- Needed: 800 a year, two per robot. One passes drive from a mitre gear to a belt in the wrist's neck, the other from the belt back to a gear in the swinging part. One shaft should fit both places.
- Datum: the gear's apex, z outwards.
- Gear: bore 20 mm, z 24.5 to 41.5, then a 0.5 mm shim; key 6 × 4 × 16; clamped by a washer with an M5 screw.
- Bearing: one double-row, 35 × 72 × 27, z 45 to 72, the only support.
- Seal lip on 30 mm: z 82 to 90 in one place, 77 to 84 in the other.
- Pulley: bore 20 mm, z 92 to 120; key 6 × 4 × 25.
- Peak torque 20 N m; belt pull up to 1,200 N at z 106; 3,000 rpm.
- Gear oil inside, dry belt outside.

Gear and pulley hang on either side of one bearing, so the shaft is short, 98.5 mm, and thickest in the middle. I turn it from 42CrMo4 and grind the seats and the seal's track in line. The track is hardened first, since a lip would wear a groove in it.

A 42 mm collar separates gear and bearing. The bearing slides on from the pulley's side against it, and a circlip holds it. The gear sits against the collar's other face on its shim. The shaft ends 0.5 mm inside the gear, so the end washer clamps. The gear's keyway runs out through that end face. If it were only as long as its key, it would stop 0.25 mm short. Milling would bend or break so thin a wall, and a splinter in the oil could spoil the gears. The end washer keeps the key in.

The 30 mm land runs from z 76.5 to 92. It covers both seals' places, and thus one part number serves both.

The pulley goes against that land's shoulder, with a key and a circlip. Belt pull bends the 20 mm end most where its keyway begins, 1.5 mm from the shoulder. Taken as a 17.8 mm shaft, it sees 1,200 × 12.5 / 554 = 27 MPa there, before notch effects.

The part in build123d (millimetres):

```python
"""A6 stub shaft. One stands in the neck, and one in the trunnion."""

import math
from typing import NamedTuple
from build123d import *

PRESS = 0.02  # on the diameter of a pressed seat
PITCH = {3: 0.5, 4: 0.7, 5: 0.8, 6: 1, 8: 1.25, 10: 1.5, 12: 1.75, 16: 2, 20: 2.5}
TAP_DRILL = {3: 2.5, 4: 3.3, 5: 4.2, 6: 5, 8: 6.8, 10: 8.5, 12: 10.2, 16: 14, 20: 17.5}


def level(z, x=0, y=0, way=1):
    """A face that looks up, or down."""
    return Plane((x, y, z), (1, 0, 0), (0, 0, way))


def spun(plane, profile):
    """A body of revolution about a plane's normal, from points (diameter, z)."""
    return plane * Solid.revolve(Face(Wire.make_polygon([(d / 2, 0, z) for d, z in profile])), 360, Axis.Z)


CONE = {118: 0.3, 140: 0.18, 180: 0}  # the height of a drill's point, in diameters


class Holes(NamedTuple):
    """Like holes. A tapped one has its thread to depth; sink is a counterbore or spot face (diameter, depth), cut from above."""

    plane: Plane
    spots: list
    d: float
    depth: float
    tap: bool = False
    through: bool = False
    sink: tuple = ()
    above: float = 0
    ream: bool = False
    fine: float = 0
    point: float = 140

    @property
    def pitch(self):
        return self.fine or PITCH[self.d]

    @property
    def drill(self):
        if self.ream:
            return self.d - (0.2 if self.d <= 13 else 0.5)
        return (self.d - self.fine if self.fine else TAP_DRILL[self.d]) if self.tap else self.d

    @property
    def drilled(self):
        return self.depth + (0 if self.through else 2 * self.pitch if self.tap else self.ream)

    def places(self, z=0):
        return [self.plane.location * Pos(x, y, z) for x, y in self.spots]

    def heads(self):
        """Where the heads of the screws bear."""
        return self.places(-self.sink[1] if self.sink else 0)

    def solids(self):
        tip = [(0, -self.drilled - CONE[self.point] * self.drill * (not self.through)), *[(self.drill, -self.drilled), (self.drill, -self.depth)] * (self.drilled > self.depth)]
        mouth = [(self.d, -self.sink[1]), (self.sink[0], -self.sink[1]), (self.sink[0], self.above)] if self.sink else [(self.d, self.above)]
        hole = spun(Plane.XY, [*tip, (self.d, -self.depth), *mouth, (0, self.above)])
        return [at * hole for at in self.places()]

    def threads(self):
        return [{"male": False, "d": self.d, "pitch": self.pitch, "from": list(a.position), "to": list(b.position)} for a, b in zip(self.places(), self.places(-self.depth))]


def tapped(plane, spots, size, depth, through=False, **more):
    return Holes(plane, spots, size, depth, True, through, **more)


class Keyway(NamedTuple):
    """A round-ended slot along the x of its plane, which touches the shaft."""

    plane: Plane
    width: float
    length: float
    depth: float

    def solids(self):
        return [slot(self.plane, self.length, self.width, -self.depth, 1)]

    def seat(self):
        return self.plane.location * Pos(0, 0, -self.depth)


def slot(plane, length, width, z0, z1):
    x, r = (length - width) / 2, width / 2
    edges = [Edge.make_line((-x, -r, z0), (x, -r, z0)), Edge.make_three_point_arc((x, -r, z0), (x + r, 0, z0), (x, r, z0)), Edge.make_line((x, r, z0), (-x, r, z0)), Edge.make_three_point_arc((-x, r, z0), (-x - r, 0, z0), (-x, -r, z0))]
    return plane * Solid.extrude(Face(Wire(edges)), (0, 0, z1 - z0))


def keyway(d, z, width, length, depth):
    """A keyway centred at z on the +x side of a shaft along z."""
    return Keyway(Plane((d / 2, 0, z), (0, 0, 1), (1, 0, 0)), width, length, depth)


def machine(*features):
    """Takes the features off the part that is being built."""
    if features:
        add([solid for feature in features for solid in feature.solids()], mode=Mode.SUBTRACT)


def revolved(profile, mode=Mode.ADD):
    """Revolves points (diameter, z) about z in the part that is being built."""
    with BuildSketch(Plane.XZ) as half:
        add(Face(Wire.make_polygon([(d / 2, z) for d, z in profile])))
    revolve(half.sketch, Axis.Z, mode=mode)


def steps(z0, *lands, chamfer=0.5, bore=False):
    """The points of a stepped shaft or bore from z0 on. Each land is (diameter, z at its end); outer corners are chamfered, and slight steps tapered."""
    points, way = [], -1 if bore else 1
    for k, (d, z1) in enumerate(lands):
        c = min(chamfer, (z1 - z0) / 4)
        before, after = [way * (d - lands[j][0]) if 0 <= j < len(lands) else math.inf for j in (k - 1, k + 1)]
        points += [(d - way * 2 * c, z0), (d, z0 + c)] if before > 3 * c > 0 else [(d, z0 + 2 * c * (before > 0))]
        points += [(d, z1 - c), (d - way * 2 * c, z1)] if after > 3 * c > 0 else [(d, z1 - 2 * c * (after > 0))]
        z0 = z1
    return points


class Turned(NamedTuple):
    """A turned piece along z: outside and bore as points (diameter, z) with z rising, and grooves (root diameter, z, width)."""

    outside: list
    bore: list = ()
    grooves: list = ()

    def build(self):
        revolved([*self.outside, *(self.bore[::-1] or [(0, self.outside[-1][1]), (0, self.outside[0][1])])])
        for d, z, width in self.grooves:
            revolved([(d, z), (d + 12, z), (d + 12, z + width), (d, z + width)], Mode.SUBTRACT)


CIRCLIP_SLOT = 1.6
SMALL_CIRCLIP_SLOT = 1.3
BELT_FLOOR_Y = 113
FAR_FACE_Y = -90
SHAFT_BEARING = (35, 72, 27)
STUB_BEARING_Y = 45
STUB_CLIP_Y = STUB_BEARING_Y + SHAFT_BEARING[2]
NOSE_X = 180
SEAT = 0.01  # on a journal under a bearing's ring
MITRE_BORE = 20
MITRE_TOE = 24.5
MITRE_BACK = 41.5
SHIM = 0.5
PULLEY_KEY = (6, 4, 16, 2.2)
TUBE_KEY = (6, 4, 25, 2.2)
WRIST_BELT = 25
PULLEY_MARGIN = 1.5
WRIST_PULLEY_WIDTH = WRIST_BELT + 2 * PULLEY_MARGIN
WRIST_PULLEY_Y = {"A5": BELT_FLOOR_Y + 2, "A6": 2 - FAR_FACE_Y}  # each toward its own side


def key_slot(d, z, key):
    return keyway(d, z, key[0], key[2], key[3])


def turned(blank, *features):
    """A turned piece with what is milled or drilled into it afterwards."""
    with BuildPart() as piece:
        blank.build()
        machine(*features)
    return piece.part


GEAR_END = MITRE_TOE + 0.5  # a shaft ends short of its gear's toe, so that a screw and an end washer clamp the gear onto its shim
END_SCREW = 5
GEAR_SEAT = MITRE_BORE + PRESS
GEAR_KEY_Z = (GEAR_END + MITRE_BACK) / 2
GEAR_SHOULDER = MITRE_BACK + SHIM
STUB_THREAD, A6_SHAFT_THREAD, A6_INPUT_THREAD = [tapped(level(z, way=way), [(0, 0)], END_SCREW, 11) for z, way in ((GEAR_END, -1), (-GEAR_END, 1), (GEAR_END - NOSE_X, -1))]
STUB_SEAL = (30, 72, 8)
CIRCLIP_GROOVE = 33
PULLEY_BORE = 20  # the pulleys slide onto their keys, and circlips hold them
PULLEY_SEAT, PULLEY_GROOVES = WRIST_PULLEY_WIDTH + 3.5, {axis: (19, y + WRIST_PULLEY_WIDTH, SMALL_CIRCLIP_SLOT) for axis, y in WRIST_PULLEY_Y.items()}
STUB_SHAFTS = {
    axis: Turned(steps(GEAR_END, (GEAR_SEAT, GEAR_SHOULDER), (42, STUB_BEARING_Y), (SHAFT_BEARING[0] + SEAT, STUB_CLIP_Y + 4.5), (STUB_SEAL[0], y), (PULLEY_BORE - SEAT, y + PULLEY_SEAT)), (), [(CIRCLIP_GROOVE, STUB_CLIP_Y, CIRCLIP_SLOT), PULLEY_GROOVES[axis]])
    for axis, y in WRIST_PULLEY_Y.items()
}
KEY_RUN_OUT = 4  # by which the gear's keyway is longer than its key, so that it leaves no thin wall at the end face
STUB_KEYWAYS = {axis: [keyway(GEAR_SEAT, GEAR_KEY_Z - KEY_RUN_OUT / 2, PULLEY_KEY[0], PULLEY_KEY[2] + KEY_RUN_OUT, PULLEY_KEY[3]), key_slot(PULLEY_BORE - SEAT, y + WRIST_PULLEY_WIDTH / 2, TUBE_KEY)] for axis, y in WRIST_PULLEY_Y.items()}

result = turned(STUB_SHAFTS["A6"], *STUB_KEYWAYS["A6"], STUB_THREAD)
```
